- Turns a micro servo's quarter turn into the stroke that pushes a used tip off a pipette.
- Datum: servo axis, and the lower face of its horn as z = 0.
- Horn: double arm with M2 threads 11 mm either side of the axis, and an M2 screw head in the middle, 4 mm across. Its spline has 21 teeth, so it can only be set in steps of 17°.
- Follower: a ball bearing of 5 mm on a radial axis, 20.3 to 22.8 mm from the servo axis. At rest one arm of the horn points at it, its top lies at z = -5, and a spring holds it up.
- Needed: 5 mm down in 90°, evenly, as the servo turns counter-clockwise seen from above.
- Load on the follower: 10 N from the tip and 4.5 N from the spring.
- Servo: 0.2 N m rated.
- Room temperature; 20 a year.

An even drop means a helical ramp, which is awkward to mill and easy to print, so this is PLA, built up from its flat upper face.

The ramp is the underside of a rim between radius 17 and 23 mm, which covers the follower's whole width. At the rest position it lies 4.95 mm down, 0.05 mm clear of the follower, so that the sleeve isn't pressed when idle. A print can be off by more than that, so on assembly set the servo's rest angle back until the follower turns freely: each 5° lifts the ramp by 0.28 mm. A quarter turn on from the 4.95 mm it lies 9.95 mm down.

The slope is 5 mm over 34 mm of arc, about 8°. The torque is 14.5 N x 5 mm / 1.57 = 46 N mm before friction, well inside the servo's 200.

The rim runs 20° past one end of the stroke and 37° past the other, which leaves room for the spline's steps. Only this sector has a rim. A 3 mm web joins it to the horn with two M2 screws, and a 4.6 mm hole clears the middle screw's head.

The part in build123d (millimetres):

```python
"""Ejector disc. z = 0 lies on the servo's horn; the rim's underside is a helical ramp."""

import math
from build123d import *

def polar(length, angle, start=(0, 0)):
    return (start[0] + length * math.cos(math.radians(angle)), start[1] + length * math.sin(math.radians(angle)))


CLEAR = {2: 2.4, 2.5: 2.9, 3: 3.4, 4: 4.5, 5: 5.5}
HORN_SCREW_R = 11
CAM_R, CAM_RIM, CAM_WEB, CAM_FROM, CAM_TO, CAM_DEPTH, EJECT = 23, 6, 3, 20, -127, 4.95, 5  # EJECT: fall of the ramp in a quarter turn
DOWN = (0, 0, -1)


def turned(outline):
    """A body of revolution about Z, from the (radius, z) corners of its section."""
    with BuildPart() as body:
        with BuildSketch(Plane.XZ):
            Polygon(*outline, align=None)
        revolve(axis=Axis.Z)
    return body.part


def holes(points, way, *steps, lead=0):
    """Stepped holes that go in at the points along way; steps are (diameter, depth), lead is the chamfer of the mouth."""
    r = steps[0][0] / 2
    outline, top = [(0, 0)] + [(r + lead, 0)] * bool(lead), lead
    for d, depth in steps:
        outline += [(d / 2, top), (d / 2, depth)]
        top = depth
    cutter = turned(outline + [(0, top)])
    with Locations(*[Plane(p, z_dir=way).location for p in points]):
        add(cutter, mode=Mode.SUBTRACT)


with BuildPart() as disc:
    for k in range(8):
        a = CAM_FROM + (CAM_TO - CAM_FROM) * k / 7
        with BuildSketch(Plane.XZ.rotated((0, 0, a))):
            with Locations((CAM_R, 0)):
                Rectangle(CAM_RIM, CAM_DEPTH - EJECT * a / 90, align=Align.MAX)
    loft()
    with BuildSketch():
        with BuildLine():
            web = CAM_R - CAM_RIM / 2
            ThreePointArc(polar(web, CAM_FROM - 1), polar(web, -50), polar(web, CAM_TO + 1))
            Polyline(polar(web, CAM_TO + 1), (-HORN_SCREW_R - 3, -2), (-HORN_SCREW_R - 3, 3), (0, 6), polar(web, CAM_FROM - 1))
        make_face()
    extrude(amount=-CAM_WEB)
    holes([(s * HORN_SCREW_R, 0, 0) for s in (-1, 1)], DOWN, (CLEAR[2], CAM_WEB))
    holes([(0, 0, 0)], DOWN, (4.6, CAM_WEB))

result = disc.part
```
